Needed: 2,000 a year, to close and feed a 25 mm slotted air cylinder at up to 7.6 bar. Datum: middle of the lower edge of the outer face; x inward, y sideways, z up.

- Barrel from x = 20: 42 mm square, bore at z = 25.5, two 5 mm passages to blank at y = ±8.5, z = 8.5.
- Four screws on a 33 mm square about z = 21: heads 7 × 14.5 mm, M4 shanks, sunk below the outer face. M4 threads in the heads hold the cylinder to its machine, which bears on that face.
- G1/8 side port at x = 8.5, z = 25.5.
- On the bore axis, a cushion tube with an 8.04 mm press seat 9 mm long; its bumper lies at x = 26.
- From the other side, a needle: head 6.9 × 4.5 mm, thread M5 × 0.5, 30° point, throttling the trapped air.
- On top: the end of a sealing band 7.6 mm wide, under a shim 6.5 × 11.6 × 1.5 mm, flush, at x = 5; band pin 3 mm at x = 12.3; over them a clamp block, 18 × 24 mm from x = 2, whose own screw presses the shim down; its M2.5 fixing screws at x = 9, y = ±8.5; its pin 2.5 mm at x = 16.5, y = -8.5.

Ports, needle, bands and screws come in from all six sides, so the cap is milled from square 6061-T6 bar, then tumbled. At 2,000 a year a casting die is hard to justify, and most of the holes would still need machining.

A 24.8 mm snout, 6 mm long, enters the bore and carries the O-ring groove. The flat face around it blanks the two passages.

Trapped air enters a bleed hole through a slot that leads out from under the bumper. It passes the needle's 2 mm seat and needs a way back to the port. A 4 mm riser drilled from underneath provides it, and its mouth is tapped as a second G1/8 port, to be plugged.

The screw heads sit in 7.3 mm holes, 14.8 mm deep, which leaves 5.2 mm of metal under them. Air pulls each screw with only 373 / 4 = 93 N on average. A mounting screw pulls its head far harder, with about 4 kN, but outward: the shank takes that, and yields only at 6.5 kN, while the metal under the head is relieved. On top, a channel takes the sealing band's end, and two ledges hold the shim flush.

CAD program (CadQuery, mm):

```python
"""End cap."""

import math
import cadquery as cq

SQUARE, CORNER_R = 42, 2
AXIS_Z = 25.5  # the bore lies level with the ports
CAP = 20
MID = SQUARE / 2
LEAD = 0.3  # lead-in of holes and threads, and broken edges
DRILL_POINT = 140
REAM = 0.2  # what a drill leaves for the reamer
M_SMALL = 2.5
PITCH = {2.5: 0.45, 3: 0.5, 4: 0.7}
MAIN_CLEAR = 4.5
SCREW_SQUARE = 33  # mounting face of the series: 4 x M4 on a 33 mm square
BED_W = 8.6
CORNERS = [(y * SCREW_SQUARE / 2, MID + z * SCREW_SQUARE / 2) for y in (-1, 1) for z in (-1, 1)]
ANCHOR_X = 12.3
BAND_PIN_D, BAND_PIN, BAND_PIN_TOP = 3, 8, 40.4
PORT_X = 8.5
PORT_D = 9.728
PORT_CORE = 8.8
PORT_THREAD = 8
PORT_DEPTH = 9.6
SPARE_PORT_Y, SPARE_THREAD, SPARE_DEPTH = -6, 9.7, 11.2  # plugged port in the underside
PASSAGE_D, RISER_D = 5.5, 4
BLEED_Y, BLEED_Z, BLEED_D = 2.5, 17.3, 2.5
BLEED_SLOT_W, BLEED_SLOT_L, BLEED_SLOT = 3, 1.3, 0.9  # leads out from under the bumper
SNOUT_D, SNOUT, SNOUT_LEAD = 24.8, 6, 0.5
SNOUT_GROOVE_D = 21.8
SNOUT_GROOVE_W = 2.7
SNOUT_GROOVE_AT = 1.6
DAM_Z, DAM = 39, 2
CHANNEL_Z, CHANNEL_END, CHANNEL_R = 37.7, 22, 1.6  # this floor squeezes the band's lips
SLEEVE_SEAT_D = 7.3
SLEEVE_SINK = 0.3
SLEEVE = 14.5
SPIGOT_SEAT_D = 8
SPIGOT_SEAT = 9
NEEDLE_Z = 15
NEEDLE_BORE = 7
NEEDLE_BORE_DEPTH, NEEDLE_TAP_DEPTH, NEEDLE_SEAT_D = 7.5, 16.8, 2  # the seat lies in the cap's middle plane
NEEDLE_M = 5
NEEDLE_PITCH = 0.5
CLAMP_SCREW_X, CLAMP_SCREW_Y, CLAMP_DOWEL = 9, 8.5, (16.5, -8.5)
CLAMP_THREAD = 6
DOWEL_D = 2.5
DOWEL_IN = 4
BAND_SCREW_X = 5
SHIM_L, SHIM_W, SHIM_T, SHIM_R = 6.5, 11.6, 1.5, 1.6  # bridges the channel on two ledges of the cap, and squeezes the band by a fixed 0.6
SHIM_PLAY = 0.3


def point_of(d):
    """How far a drill's point runs ahead of its full diameter."""
    return d / 2 / math.tan(math.radians(DRILL_POINT / 2))


def hole(*steps, lead=LEAD, flat=False):
    """The room of a stepped hole down -z; each step is (diameter, depth)."""
    points, top = [(0, 0), (steps[0][0] / 2 + lead, 0)], lead
    for d, depth in steps:
        points += [(d / 2, -top), (d / 2, -depth)] if top else [(d / 2, -depth)]
        top = depth
    points.append((0, -top - (0 if flat else point_of(steps[-1][0]))))
    return cq.Workplane("XZ").polyline(points).close().revolve(360, (0, 0, 0), (0, 1, 0)).val()


def tapped(m, thread):
    """A blind metric thread, drilled two pitches deeper."""
    return hole((m, thread), (m - PITCH[m], thread + 2 * PITCH[m]))


def facing(at, normal):
    """The place of a hole, screw or pin on the face with that outward normal."""
    return cq.Plane(origin=at, normal=normal).location


face, groove, r, root = CAP + SNOUT, CAP + SNOUT_GROOVE_AT, SNOUT_D / 2, SNOUT_GROOVE_D / 2
snout = [(CAP, 0), (CAP, r), (groove, r), (groove, root), (groove + SNOUT_GROOVE_W, root), (groove + SNOUT_GROOVE_W, r), (face - SNOUT_LEAD, r), (face, r - SNOUT_LEAD), (face, 0)]
cap = (
    cq.Workplane("YZ", origin=(0, 0, MID))
    .rect(SQUARE, SQUARE)
    .extrude(CAP)
    .edges("|X")
    .fillet(CORNER_R)
    .faces("<X or >X")
    .edges()
    .chamfer(LEAD)
)
cap = cap.union(
    cq.Workplane("XY", origin=(0, 0, AXIS_Z)).polyline(snout).close().revolve(360, (0, 0, 0), (1, 0, 0))
)

# Seats of the cap screws
seat = hole((SLEEVE_SEAT_D, SLEEVE + SLEEVE_SINK), (MAIN_CLEAR, CAP), lead=0, flat=True)
for y, z in CORNERS:
    cap = cap.cut(seat.moved(facing((0, y, z), (-1, 0, 0))))

# Main air way: side port, cross passage, seat of the spigot
side = facing((PORT_X, -MID, AXIS_Z), (0, -1, 0))
cap = cap.cut(hole((PORT_D, PORT_THREAD), (PORT_CORE, PORT_DEPTH), flat=True).moved(side))
cap = cap.cut(hole((PASSAGE_D, MID + 1), lead=0).moved(side))
cap = cap.cut(
    hole((SPIGOT_SEAT_D, SPIGOT_SEAT - 0.5), (SPIGOT_SEAT_D - REAM, SPIGOT_SEAT), (PASSAGE_D, face - PORT_X + 1))
    .moved(facing((face, 0, AXIS_Z), (1, 0, 0)))
)

# Spare port, and its riser to the cross passage
underside = facing((PORT_X, SPARE_PORT_Y, 0), (0, 0, -1))
cap = cap.cut(hole((PORT_D, SPARE_THREAD), (PORT_CORE, SPARE_DEPTH), flat=True).moved(underside))
cap = cap.cut(hole((RISER_D, AXIS_Z), lead=0).moved(underside))

# Cushion way: bleed hole, needle chamber, and the seat that opens into the riser
cap = cap.cut(hole((BLEED_D, face - PORT_X), lead=0).moved(facing((face, BLEED_Y, BLEED_Z), (1, 0, 0))))
cap = cap.cut(
    cq.Workplane("YZ", origin=(face, BLEED_Y, BLEED_Z - BLEED_SLOT_L / 2))
    .slot2D(BLEED_SLOT_L + BLEED_SLOT_W, BLEED_SLOT_W, 90)
    .extrude(-BLEED_SLOT)
)
cap = cap.cut(
    hole((NEEDLE_BORE, NEEDLE_BORE_DEPTH - 0.5), (NEEDLE_BORE - REAM, NEEDLE_BORE_DEPTH), (NEEDLE_M, NEEDLE_TAP_DEPTH),
         (NEEDLE_M - NEEDLE_PITCH, MID), (NEEDLE_SEAT_D, MID - SPARE_PORT_Y - 1))
    .moved(facing((PORT_X, MID, NEEDLE_Z), (0, 1, 0)))
)

# Channel for the band ends
cap = cap.cut(
    cq.Workplane("XY", origin=(0, 0, DAM_Z)).box(CAP, BED_W, SQUARE - DAM_Z, centered=(False, True, False))
)
cap = cap.cut(
    cq.Workplane("XY", origin=(DAM, 0, CHANNEL_Z))
    .box(CHANNEL_END - DAM, BED_W, SQUARE - CHANNEL_Z, centered=(False, True, False))
    .edges("|Z")
    .fillet(CHANNEL_R)
)

# Ledges of the shim, and the hole of the band's pin
cap = cap.cut(
    cq.Workplane("XY", origin=(BAND_SCREW_X, 0, SQUARE - SHIM_T))
    .box(SHIM_L + SHIM_PLAY, SHIM_W + SHIM_PLAY, SHIM_T, centered=(True, True, False))
    .edges("|Z")
    .fillet(SHIM_R)
)
cap = cap.cut(
    hole((BAND_PIN_D, CHANNEL_Z - BAND_PIN_TOP + BAND_PIN)).moved(facing((ANCHOR_X, 0, CHANNEL_Z), (0, 0, 1)))
)

# Screws and dowel of the clamp block
for y in (-CLAMP_SCREW_Y, CLAMP_SCREW_Y):
    cap = cap.cut(tapped(M_SMALL, CLAMP_THREAD).moved(facing((CLAMP_SCREW_X, y, SQUARE), (0, 0, 1))))
cap = cap.cut(hole((DOWEL_D, DOWEL_IN)).moved(facing((*CLAMP_DOWEL, SQUARE), (0, 0, 1))))

result = cap
```
